Two heaters in a crystal furnace are held on their current-carrying graphite posts by bolts, and one bolt should fit both. The joint must stay pressed together from cold up to 1,700 °C, in thin argon. Metal vapour is not allowed.

Each post has an M36 × 4 thread in its top, 65 mm deep. One heater is 20 mm thick at the joint, the other 30, both with 38 mm holes. The heaters are graphite too.

Space for the head is small. Over the thinner heater, the crucible's turning support passes 34 mm above the surface. At the thicker one, the heater's upright wall stands 35 mm from the bolt's axis. The crew reaches all bolts from above only, and undoes them when a heater is changed. Four per furnace come to 1,200 a year.

Heater, post and bolt should grow alike, or the joint would loosen as it heats. So the bolt is graphite as well, which also stands 1,700 °C and gives off no metal.

It is 80 mm long under the head. That puts 60 mm into the post through the thinner heater and 50 mm through the thicker one. Both are well over the 36 mm diameter, which suits a brittle thread, and neither reaches the end of the post's 65 mm. The last 15 mm under the head are plain and stay inside the heater's hole.

The head is 60 mm across, so it covers the 38 mm hole with 11 mm all round and still clears the upright wall by 5 mm. At 24 mm high it passes 10 mm under the turning support.

A slot 10 mm wide and 10 deep takes a flat bar from above. The bolt is turned and threaded from rod, then the slot is milled.

The part in CadQuery (millimetres):

```python
"""Heater bolt."""

import cadquery as cq

HEATER_BOLT = 36
HEATER_BOLT_L = 80

r = HEATER_BOLT / 2

# (radius, z) corners, revolved about z
piece = (
    cq.Workplane("XZ")
    .polyline(
        [
            (0, -HEATER_BOLT_L),
            (r - 3, -HEATER_BOLT_L),
            (r, 3 - HEATER_BOLT_L),
            (r, 0),
            (30, 0),
            (30, 24),
            (0, 24),
        ]
    )
    .close()
    .revolve(360, (0, 0, 0), (0, 1, 0))
)

# screwdriver slot across the head
result = piece.cut(
    cq.Workplane("XY", origin=(0, 0, 14)).box(60, 10, 10, centered=(True, True, False))
)
```
